Each finger of an electric gripper swings on pairs of plates. This is the driven plate; 16,000 a year.

Origin at its pivot, y forward with the fingers shut, x outward. The pivot pin is 4 mm, and the finger's 4 mm pin sits at (0, 62). Both must be fixed in the plate. From shut to open it swings 63° outward.

It is driven by a crosshead that moves from y = -5.75 (shut) to +5.75 (open). A 3 mm pin fixed in the plate runs in the crosshead's cross slot, which is open from x = -6.2 to -12.7. The crosshead's guide blade begins at x = -15.5 and must not be touched.

A fixed boss, 8.1 mm across, stands at (-9.5, 16.5). A spacer is glued to the inner face from x = -4 to 10, y = 10 to 46. Between spacer and housing there are 4.5 mm, of which a 1 mm cover takes its share. The pivot carries up to 250 N.

The lever comes first. The crosshead travels 11.5 mm for 63°, so the drive pin sits 11.5 / (2 sin 31.5°) = 11 mm from the pivot. It is set at 31.5° behind square with the fingers shut, so it swings equally either way and slides only 1.6 mm along the slot. The lever's round end has a 4 mm radius and passes the guide blade with 0.5 mm to spare.

The body is 15 mm wide but off centre. Toward the boss it reaches only 4.5 mm, which leaves 1 mm, and outward 10.5 mm, so the whole spacer has a face to stick to.

At this volume the plate is blanked from 3 mm 5052-H32 sheet. With the 1 mm cover, that leaves 0.5 mm to the housing. The pivot's 250 N on 4 × 3 mm is 21 MPa. Blanked holes are too rough for a press fit, so all three are reamed 0.02 mm under the pins.

The model, in FreeCAD:

```python
"""Outer link."""

import FreeCAD as App
import Part
from FreeCAD import Vector
from math import cos, radians, sin

PRESS = 0.01  # off the radius of each hole, so 0.02 on its diameter
LINK = 62
LINK_OPEN = 63
LINK_PLATE = 3
LINK_PIN = 4
OUTER_LINK = [(-4.5, -6, 4), (10.5, -6, 8), (10.5, LINK + 1, 3), (3, LINK + 6, 4), (-4.5, LINK + 6, 4)]
LEVER, LEVER_PIN = 11, 3


def polar(r, angle, z=0):
    return Vector(r * cos(radians(angle)), r * sin(radians(angle)), z)


def outline(corners, height):
    """A polygon; a corner's third number is its radius."""
    points = [Vector(c[0], c[1], 0) for c in corners]
    body = Part.Face(Part.makePolygon(points + points[:1])).extrude(Vector(0, 0, height))
    for x, y, r in (c for c in corners if len(c) == 3):
        middle = Vector(x, y, height / 2)
        body = body.makeFillet(r, [e for e in body.Edges if (e.CenterOfMass - middle).Length < 1e-4])
    return body


def slot(length, width, height):
    """A slot along x, from the centre of one end at the origin to the other."""
    r = width / 2
    edges = [
        Part.LineSegment(Vector(0, -r, 0), Vector(length, -r, 0)).toShape(),
        Part.Arc(Vector(length, -r, 0), Vector(length + r, 0, 0), Vector(length, r, 0)).toShape(),
        Part.LineSegment(Vector(length, r, 0), Vector(0, r, 0)).toShape(),
        Part.Arc(Vector(0, r, 0), Vector(-r, 0, 0), Vector(0, -r, 0)).toShape(),
    ]
    return Part.Face(Part.Wire(edges)).extrude(Vector(0, 0, height))


LEVER_AT = polar(LEVER, 180 + LINK_OPEN / 2)
LINK_HOLES = (Vector(0, 0, 0), Vector(0, LINK, 0))

lever = slot(LEVER, 8, LINK_PLATE)
lever.rotate(Vector(0, 0, 0), Vector(0, 0, 1), 180 + LINK_OPEN / 2)
link = outline(OUTER_LINK, LINK_PLATE).fuse(lever).removeSplitter()

for p in LINK_HOLES:
    link = link.cut(Part.makeCylinder(LINK_PIN / 2 - PRESS, LINK_PLATE + 2, p - Vector(0, 0, 1)))
link = link.cut(Part.makeCylinder(LEVER_PIN / 2 - PRESS, LINK_PLATE + 2, LEVER_AT - Vector(0, 0, 1)))

result = link
Part.show(result)
```
